Two hydraulic drives stand on this pad, which lies on the 60 mm lid of a drill's gearbox; 12 are needed a year. From the spindle axis, the drives sit at y ±390. Each has a 169.9 mm spigot, eight M16 bolts on a 370 mm circle that reach 30 mm below its flange, and two 25 mm dowels on a 350 mm circle along x, and reacts 43.8 kN m at most. Under each drive a bearing ring of 200 mm must be held down and fed with oil from the side. At the centre a bearing of 300 mm outside diameter passes through with 1 mm of play, and a 340 mm housing on top pulls upward with 2,720 kN. Lid screws with 30 mm heads stand at (±219, ±500) and (±241, ±428). The gearbox's end plates rise above the lid from y ±557 outward. A junction box stands on the pad, on two M6 screws at (172, 115) and (172, 195) that reach 15 mm into it. Outside it is wet and gritty.

One plate for both drives keeps their centres on a single machined part. It is flame-cut from 55 mm S355 and welded to the lid. Its top is faced to leave 50 mm, and the seats and oil ways are bored, afterwards, so welding can't move them.

The thickness serves three jobs. The housing's pull shears it by 2,720,000 / (π × 340 × 50) = 51 MPa. Each dowel takes 43.8 / 0.35 = 125 kN, which presses 100 MPa over the full depth. The M16 threads, 34 mm deep, stay blind.

The drive bores are 170 mm. They centre the spigots and leave a shoulder 15 mm wide over each 200 mm bearing ring. The centre hole is 301 mm. An M12 × 1.5 oil way enters from the long side into each drive bore, above the bearing.

The pad is 410 mm wide and tapers toward both ends, where the lid screws stand closer in.

CAD program (CadQuery, mm):

```python
"""Drive pad."""

import math
import cadquery as cq

PITCH = {3: 0.5, 5: 0.8, 6: 1, 8: 1.25, 10: 1.5, 12: 1.75, 16: 2, 20: 2.5, 24: 3, 30: 3.5}
POINT = 0.3


def ring_of(pcd, count, first=0.0):
    """Places on a bolt circle."""
    return [(pcd / 2 * math.cos(a), pcd / 2 * math.sin(a)) for a in (math.radians(first + 360 * k / count) for k in range(count))]


def grid(xs, ys):
    return [(x, y) for x in xs for y in ys]


def both(v):
    return (v, -v)


SENSOR_BOLTS = grid(both(40), [0])
MODULE = 12
WHEEL_TEETH = 45
PINION_TEETH = 20
DRIVE_Y = MODULE * (WHEEL_TEETH + PINION_TEETH) / 2
PAD_Z = 1830
PAD_TOP = 1880
NOSE_Y = 557
PILOT_THRUST = (180, 300, 73)
PILOT_RECESS = PILOT_THRUST[1] + 1
DRIVE_BOLTS = [p for p in ring_of(370, 12, 15) if abs(p[1]) < 160]
DRIVE_DOWELS = ring_of(350, 2)
DOWEL = (25, 70)
NECK_PORT = (DRIVE_Y - 26, 20)
PAD_HALF = 205
JUNCTION_AT = (172, 155)
JUNCTION_BOLTS = [(JUNCTION_AT[0], JUNCTION_AT[1] + u) for u, _ in SENSOR_BOLTS]


def mirrored(*half):
    """The corners of an outline that is symmetric about x = 0."""
    return [*half, *[(-x, y) for x, y in reversed(half)]]


def tapped(d, at, depth, z):
    """Blind tapped holes down from height z: thread, tap drill and its point."""
    core, end = d - PITCH[d], depth + 3 * PITCH[d]
    profile = [(0, 0), (d, 0), (d, -depth), (core, -depth), (core, -end), (0, -end - POINT * core)]
    tool = (
        cq.Workplane("XZ")
        .polyline([(w / 2, v) for w, v in profile])
        .close()
        .revolve(360, (0, 0, 0), (0, 1, 0))
        .val()
    )
    return (
        cq.Workplane("XY", origin=(0, 0, z))
        .pushPoints(at)
        .eachpoint(lambda loc: tool.moved(loc), useLocalCoordinates=True)
    )


def oil_port(d, depth, x, at):
    """A drilled way with a thread of 1.5 pitch at its mouth, to ISO 9974-1."""
    return (
        cq.Workplane("YZ", origin=(x, 0, 0))
        .pushPoints(at)
        .circle((d - 1.5) / 2)
        .extrude(-depth)
        .pushPoints(at)
        .circle(d / 2)
        .extrude(-16)
    )


def shifted(places, x=0, y=0):
    return [(x + u, y + v) for u, v in places]


DRIVES = grid([0], both(DRIVE_Y))

t, end = PAD_TOP - PAD_Z, NOSE_Y - 10
result = (
    cq.Workplane("XY")
    .polyline(mirrored((135, -end), (PAD_HALF, -440), (PAD_HALF, 440), (135, end)))
    .close()
    .extrude(t)
    .edges("|Z").edges(">Y or <Y").fillet(20)
    .edges("|Z").edges(">X or <X").fillet(120)
    .pushPoints([(0, 0)]).circle(PILOT_RECESS / 2).cutThruAll()
    .pushPoints(DRIVES).circle(170 / 2).cutThruAll()
    .pushPoints([p for at in DRIVES for p in shifted(DRIVE_DOWELS, *at)]).circle(DOWEL[0] / 2).cutThruAll()
    .cut(tapped(16, [p for at in DRIVES for p in shifted(DRIVE_BOLTS, *at)], 34, t))
    .cut(tapped(6, JUNCTION_BOLTS, 18, t))
    .cut(oil_port(12, PAD_HALF, PAD_HALF, grid(both(NECK_PORT[0]), [NECK_PORT[1]])))
)
```
